Our quadcopter's camera hangs from a pan motor, and this part holds that motor on a sprung plate under the belly. Datum: the plate's top face, on the pan axis.

The plate is 2.28 thick with a 64.5 mm hole. Around it, on a 38 mm radius, are four 3.4 holes at 45° to the aircraft's axes, and two more 18.2° either side of straight back, for the screws of the pan stops.

The motor is 63 across and 24 long. Its fixed foot has four M3 threads, 6 deep, on a 15 mm radius at 45° to the aircraft's axes, and faces up. The turning face must lie 6 mm below the datum. A 3 mm lead leaves the foot sideways, to the right as seen from ahead of the nose, 14 mm up. Other leads drop through the motor's 10 mm hollow shaft. The belly is 28.8 mm above the datum.

Design for 30 N hanging, in drizzle. One an aircraft: 120 a year.

The motor is almost as tall as the gap above the plate, so I sink it through the plate and hold it from above by an upturned cup. That keeps the camera high.

The cup is turned from 6061-T6. Its 64.5 bore clears the turning rotor by 0.75 mm all round, and its wall is 1.75. The roof is 2.5 thick, 18 mm above the plate. M3 x 8 screws through it reach 5.5 mm into the motor's 6 mm threads. A 16 mm hole in the middle passes the leads. The top ends 20.5 mm up, which leaves 8 mm under the belly for screw heads and for leads to bend.

An 84 x 5 flange carries six M3 threads: four for the plate and two for the stops. One milled slot, 7 wide and open at the mouth, lets the motor slide in with its lead attached.

The model, in CadQuery:

```python
"""Pan housing."""

import math
import cadquery as cq

CLEAR = {3: 3.4, 4: 4.5}
EDGE = 0.5  # lead-in chamfer
PIN_D = 3
BIG_MOTOR = dict(d=63, length=24, foot=8, hub=20, bore=10, foot_r=15, face_r=19)  # the pan motor
LEAD_SLOT_W = 7  # the pan motor goes into its cup with its lead in this slot
HOUSING_D, HOUSING_BORE, HOUSING_DEPTH, HOUSING_TOP, HOUSING_FLANGE, HOUSING_SCREW_R = 68, 64.5, 18, 2.5, (84, 5), 38
HOUSING_OUTSIDE = [(HOUSING_FLANGE[0] / 2, 0), (HOUSING_FLANGE[0] / 2, HOUSING_FLANGE[1]), (HOUSING_D / 2, HOUSING_FLANGE[1]),
                   (HOUSING_D / 2, HOUSING_DEPTH + HOUSING_TOP - 1), (HOUSING_D / 2 - 1, HOUSING_DEPTH + HOUSING_TOP)]
HOUSING_INSIDE = [(HOUSING_BORE / 2 + EDGE, 0), (HOUSING_BORE / 2, EDGE), (HOUSING_BORE / 2, HOUSING_DEPTH), (8, HOUSING_DEPTH), (8, HOUSING_DEPTH + HOUSING_TOP)]
PAN_RANGE = 150
OVERRUN = 5
STOP_SLEEVE = (6, 3.2, 8)
SIDES = (-1, 1)


def circle_points(radius, count, start=45):
    return [(radius * math.cos(a), radius * math.sin(a)) for a in (math.radians(start + 360 * k / count) for k in range(count))]


def holes(d, places, depth):
    """Round holes, as a tool to cut with."""
    return cq.Workplane("XY").pushPoints(places).circle(d / 2).extrude(depth)


def stop_angle(reach, radius):
    """The angle about the pan axis between a stop's sleeve and the turning pin that touches it, middle to middle."""
    return math.degrees(math.asin(reach / radius))


def on_circle(radius, *angles):
    return [circle_points(radius, 1, angle)[0] for angle in angles]


HOUSING_SCREWS = circle_points(HOUSING_SCREW_R, 4)
PAN_STOPS = on_circle(HOUSING_SCREW_R, *[s * (PAN_RANGE + OVERRUN + stop_angle((PIN_D + STOP_SLEEVE[0]) / 2, HOUSING_SCREW_R)) - 90 for s in SIDES])


def foot_screws(motor):
    return circle_points(motor["foot_r"], 4)


PAN_LEAD_Z = HOUSING_DEPTH - BIG_MOTOR["foot"] / 2


def lead_slot():
    """Seen from outside; it runs out past the cup's mouth."""
    return cq.Workplane("YZ").slot2D(2 * PAN_LEAD_Z + LEAD_SLOT_W, LEAD_SLOT_W, 90).extrude(HOUSING_FLANGE[0])


def make_pan_housing():
    height = HOUSING_DEPTH + HOUSING_TOP
    return (
        cq.Workplane("XZ")
        .polyline(HOUSING_OUTSIDE + HOUSING_INSIDE[::-1])
        .close()
        .revolve(360, (0, 0, 0), (0, 1, 0))
        .cut(holes(3, HOUSING_SCREWS + PAN_STOPS, height))
        .cut(holes(CLEAR[3], foot_screws(BIG_MOTOR), height))
        .cut(lead_slot())
    )


result = make_pan_housing()
```
